This is the cushion core for the pan of an aircraft seat, ten a year. It lies on a flat metal pan, under a stretched cover that measures 420 x 244 mm outside, is 1.2 mm thick, leaves 25 mm of height inside, has corners of 50 mm radius in plan and is rounded at 14 mm round its top edge. Measured from the cover's centre, four M8 screws hold the pan at 140 mm forward and 160 mm back, each 105 mm to left and right, with heads 14 mm across and 4.4 mm high; a 90 kg pilot sits on it and presses with up to 3 g in a hard landing.

A plain slab of 25 mm foam fills the cover's height, and a laser cuts its outline without any tool.

The laser leaves upright sides, but the cover's top edge is round. Foam with a sharp top edge would have to stop 14 mm inside the cover's outside, where the rounding begins. That would give 392 x 216 mm, but it would leave 12.8 mm empty inside the cover's wall all round, so the stretched leather would ride on the sharp foam corner and sag beyond it. I therefore fill the cover's inside, 417.6 x 241.6 mm with corners of 48.8 mm radius, and have the slab's top edge trimmed round at 12.8 mm.

The screws sit 105 mm out and the foam reaches 120.8 mm, so it would lie on their heads. Four holes of 10 mm radius clear the 14 mm heads by 3 mm all round and let the foam lie flat on the pan for bonding. They leave 5.8 mm of foam to the edge; a radius of 14 mm would leave only 1.8 mm.

At 3 g the pilot presses with 90 x 29.4 = 2,650 N, or about 27 kPa over the slab's whole base, and 32 kPa where its flat top, 392 x 216 mm inside the rounding, takes it all. The foam's grade must be chosen so that it does not bottom out there.

The model, in CadQuery, has the 417.6 x 241.6 mm slab with its rounded top edge and the four holes of 10 mm radius:

```python
"""Seat pad."""

import cadquery as cq

CONSOLE_TOP = 850
SEAT_BAR_X = (-380, -80)
SEAT_BAR = (30, 15)
SEAT_SCREW_Y = 105
SEAT_T = 3
PAN_FRONT = -475
PAN_BACK = -5
PAN_Z = CONSOLE_TOP + SEAT_BAR[1] + SEAT_T
PAD_T = 25
COVER_T = 1.2
COVER_R = 14
PAN_PAD = (420, 244, 50)
SEAT_SCREWS = [(x, y) for x in SEAT_BAR_X for y in (-SEAT_SCREW_Y, SEAT_SCREW_Y)]
PAN_PAD_AT = ((PAN_FRONT + PAN_BACK) / 2, 0, PAN_Z)
size = PAN_PAD
reliefs = [(x - PAN_PAD_AT[0], y) for x, y in SEAT_SCREWS]

result = (
    cq.Workplane("XY")
    .box(size[0] - 2 * COVER_T, size[1] - 2 * COVER_T, PAD_T, centered=(True, True, False))
    .edges("|Z")
    .fillet(size[2] - COVER_T)
    .faces(">Z")
    .edges()
    .fillet(COVER_R - COVER_T)  # fills the cover's round edge
    .faces(">Z")
    .workplane(origin=(0, 0, PAD_T))
    .pushPoints(reliefs)
    .hole(2 * 10)
)
```
